- Removable cover for an opening in a machine cabinet; two of the three protect switchgear.
- Opening: 515 wide and 462 high, between steel tubes. The cover lies flush with their outer faces.
- Welded tabs, 30 high, carry it at the corners. Their M5 threads are 22 in from the side tubes and 24 from the upper and lower ones, and their faces lie 1.5 behind the tubes' outer faces.
- Behind the opening, the first 20 mm are free except for the tabs.
- Each of the two covers over switchgear has an M6 x 16 earth stud welded to its inner face, on the upright middle line and 150 below the middle, for a wire from the cabinet's earth bar.
- Load: a knee or a boot, about 100 N in the middle, without lasting dents.
- Workshop floor, some splashes; painted. Taken off by hand for service.
- 90 a year.

A flat 1.5 mm sheet of this size would drum and buckle under a knee, so I fold a 15 mm lip inward along the top and bottom. The sheet alone has a second moment of 458 x 1.5³/12 = 129 mm⁴. With both lips it is about 2900, over twenty times stiffer between the side screws.

The sides stay flat, because the tabs come in from there. At top and bottom the tabs begin 7 mm from the cover's edge, so the lips pass them with more than 5 to spare.

The face is 511 x 458, which leaves a 2 mm seam all round for paint and for a welded frame's error. Four 5.5 holes take M5 screws. It is DC01, laser-cut, folded at an inside radius of one thickness, and powder coated. The cut edges of the sides and lips are broken by 0.3 before coating, as the cover is carried by them. This is done on both faces of the sheet: with only the outer edges broken, the fingers would close on sharp back edges at the sides and sharp free edges at the lips. The lips' corners are rounded by 2, and the break runs on round them.

Paint under the screws makes them a poor earth, so the two covers over switchgear rely on their studs. These are separate parts, welded on before coating and masked; they end 17.5 behind the cover's face, within the free 20.

The part in build123d (millimetres):

```python
"""Panel."""

from build123d import *

CAB_X = 580
TUBE = 50
TOP_RAIL_H = 70
MULLION_W = 30
TABLE_Z = 690
TABLE_T = 19.5
PAD_T = 8.5
EDGE_BREAK = 0.3
FRAME_BOTTOM = 80
FRAME_TOP = TABLE_Z - TABLE_T - PAD_T
OPEN_X = CAB_X - TUBE
OPEN_BOTTOM, OPEN_TOP = FRAME_BOTTOM + TUBE, FRAME_TOP - TOP_RAIL_H
SEAM, PANEL_T, PANEL_LIP, PANEL_INSET = 2, 1.5, 15, (20, 22)
PANEL_W = OPEN_X - MULLION_W / 2 - 2 * SEAM
PANEL_H = OPEN_TOP - OPEN_BOTTOM - 2 * SEAM
THREAD = {3: (0.5, 3.4, 6.5), 4: (0.7, 4.5, 8), 5: (0.8, 5.5, 9.5), 6: (1, 6.6, 11), 8: (1.25, 9, 14), 10: (1.5, 11, 17), 16: (2, 17.5, 26)}
WAYS = {"+X": (1, 0, 0), "-X": (-1, 0, 0), "+Y": (0, 1, 0), "-Y": (0, -1, 0), "+Z": (0, 0, 1), "-Z": (0, 0, -1)}
THROUGH = 2000
DOWN = (Align.CENTER, Align.CENTER, Align.MAX)
CUT = Mode.SUBTRACT


def spots(way, level, points):
    axis = "XYZ".index(way[1])
    return [Plane((*p[:axis], level, *p[axis:]), x_dir=(0, 1, 0) if axis == 0 else (1, 0, 0), z_dir=WAYS[way]).location for p in points]


def drill(way, level, points, d, depth=THROUGH):
    with Locations(*spots(way, level, points)):
        Cylinder(d / 2, depth, align=DOWN, mode=CUT)


def clearance(way, level, points, m, sunk=0, depth=THROUGH):
    drill(way, level, points, THREAD[m][1], depth)
    if sunk:
        drill(way, level, points, THREAD[m][2], sunk)


def folded(plane, corners, t, width):
    """Sheet of thickness t through the corners of its middle line, bent at an inside radius of t."""
    with BuildSketch(plane) as section:
        with BuildLine():
            FilletPolyline(*corners, radius=1.5 * t)
        trace(line_width=t)
    extrude(section.sketch, amount=width / 2, both=True, dir=plane.z_dir)


def panel_holes(width):
    return [(a * (width / 2 - PANEL_INSET[0]), b * (PANEL_H / 2 - PANEL_INSET[1])) for a in (-1, 1) for b in (-1, 1)]


def panel_sheet(width):
    """A flush panel, its face on y = 0, with a lip at top and bottom."""
    mid, high = PANEL_T / 2, PANEL_H / 2 - PANEL_T / 2
    folded(Plane.YZ, [(PANEL_LIP, -high), (mid, -high), (mid, high), (PANEL_LIP, high)], PANEL_T, width)
    clearance("-Y", 0, panel_holes(width), 5)


def panel_edges(panel, y=0):
    """The cut edges of the panel's face at y, without its round holes; a chamfer on them runs on round the lips."""
    return panel.edges().filter_by(Plane.XZ).filter_by_position(Axis.Y, y - 0.1, y + 0.1).filter_by(lambda e: not e.is_closed and abs(e.center().Z) < PANEL_H / 2 - PANEL_LIP)


with BuildPart() as panel:
    panel_sheet(PANEL_W)
    fillet(panel.edges().filter_by(Axis.Z).group_by(Axis.Y)[-1], 2)  # the lips' corners, so that the chamfers run on along the free edges
    chamfer(panel_edges(panel) + panel_edges(panel, PANEL_T), EDGE_BREAK)  # on both faces, as fingers close on them

result = panel.part
```
